This plate carries one suspension post and one caster in the drive end of a pallet truck, one each side. The datum is the steering axis, x forward, y outward.

- Post: at (0, 165), foot 45 mm across with a 30 mm pilot, held from below by an M16 screw and a 45 mm washer. It must stand parallel to the post on the other side, or the sliding drive unit jams.
- Caster: top plate 85 x 100 mm, centred at (-30, 240), four M8 screws at 60 x 80.
- Guard: two M6 screws at (-75, 306) and (15, 306).
- Skirt, 6 mm steel: inside face at y = 334, turning at a 94 mm radius into a front wall 118 mm ahead at y = 240 and 132 at y = 138.
- The drive unit swings within 120 mm of the axis.

The post pulls up with 1.7 kN and bends with up to 0.24 kN m, fore and aft or sideways, as the drive wheel steers 90° each way; the caster pushes up with 0.9 kN. 200 a year.

The plate can only hang from the skirt, so it is a bracket: 1.7 kN at 169 mm and 0.9 kN at 94 mm make about 370 N m. In 15 mm S355, the 142 mm of straight edge alone would see about 70 MPa. Fore and aft, the post's bending twists it with about 24 MPa more. Sideways, it adds 45 MPa to the 70, which makes about 115 MPa, a third of the steel's 355. The curved edge is welded too.

The outline is laser-cut to follow the skirt's inside. The inner edge stops at y = 138, 18 mm clear of the swinging drive unit, and slants away behind the post. Caster and guard screw into tapped holes, since nuts on top would be hard to reach.

The post's seat can't be left as cut, because welding will tilt the plate. The bore is finished to 30 mm after welding, and both faces are spot-faced 47 mm wide and 1 mm deep, in one set-up with the seat opposite. That makes the posts parallel whatever the weld did. 13 mm of plate remains between post and washer.

The model, in build123d:

```python
"""Side deck. x = 0 lies 470 behind the steering axis, and z = 0 is halfway through the plate."""

import math
from build123d import *

def tan(a): return math.tan(math.radians(a))


def grid(us, vs): return [(u, v) for u in us for v in vs]


def pair(v, about=0): return (about - v, about + v)


def symmetric(half): return half + [(p[0], -p[1], *p[2:]) for p in half[::-1] if p[1]]


HALF = 340
WALL = 6
THICK = 15
FRAME_X = 280
CORNER_X, CORNER_R, NOSE_R, NOSE_ANGLE = 580, 100, 1100, 8
APEX_X = CORNER_X + HALF * tan(NOSE_ANGLE)
CASTER_X = 440
CASTER_Y = 240
TOE_SCREWS = grid(pair(45), [306])
CASTER_HOLES = grid(pair(30), pair(40))  # 100 x 85 top plate
STEER_X = 470
SPOT_FACE_D = 47
SPOT_FACE = 1
POST_PILOT = (30, 10)
POST_Y = 165


def outline(points, mode=Mode.ADD):
    """A closed outline through (u, v), or (u, v, corner radius)."""
    with BuildSketch() as shape:
        with BuildLine():
            Polyline(*[p[:2] for p in points], close=True)
        make_face()
        for p in points:
            if len(p) > 2:
                fillet(shape.vertices().sort_by_distance((*p[:2], 0))[0], p[2])
    face = shape.sketch.face()
    add(face if face.normal_at().Z > 0 else -face, mode=mode)


def beside(path, t):
    """The path moved t to its left, with its corner radii following."""
    out = []
    for k, p in enumerate(path):
        a, b = [(Vector(*path[i + 1][:2]) - Vector(*path[i][:2])).normalized() for i in (max(k - 1, 0), min(k, len(path) - 2))]
        step = Vector(-a.Y - b.Y, a.X + b.X) * (t / (1 + a.dot(b)))
        out.append((p[0] + step.X, p[1] + step.Y, *[r - t * math.copysign(1, a.cross(b).Z) for r in p[2:]]))
    return out


def holes(d, places):
    with Locations(*places):
        Circle(d / 2, mode=Mode.SUBTRACT)


def boss(d, at, way, length, mode=Mode.ADD):
    add(Solid.make_cylinder(d / 2, length, Plane(at, z_dir=way)), mode=mode)


def bore(d, at, way, length):
    boss(d, at, way, length, Mode.SUBTRACT)


SKIRT_PATH = symmetric([(FRAME_X, -HALF), (CORNER_X, -HALF, CORNER_R), (APEX_X, 0, NOSE_R)])
spot_faced = True

with BuildPart() as part:
    with BuildSketch():
        outline(beside(SKIRT_PATH, WALL))
        outline([(350, HALF), (380, 185, 20), (440, 138, 20), (APEX_X, 138), (APEX_X, HALF)], Mode.INTERSECT)
        holes(8, [(CASTER_X + x, CASTER_Y + y) for x, y in CASTER_HOLES])
        holes(6, [(CASTER_X + x, y) for x, y in TOE_SCREWS])
        holes(POST_PILOT[0], [(STEER_X, POST_Y)])
    extrude(amount=THICK / 2, both=True)
    for side in (-1, 1) * spot_faced:
        bore(SPOT_FACE_D, (STEER_X, POST_Y, side * THICK / 2), (0, 0, -side), SPOT_FACE)

result = part.part
```
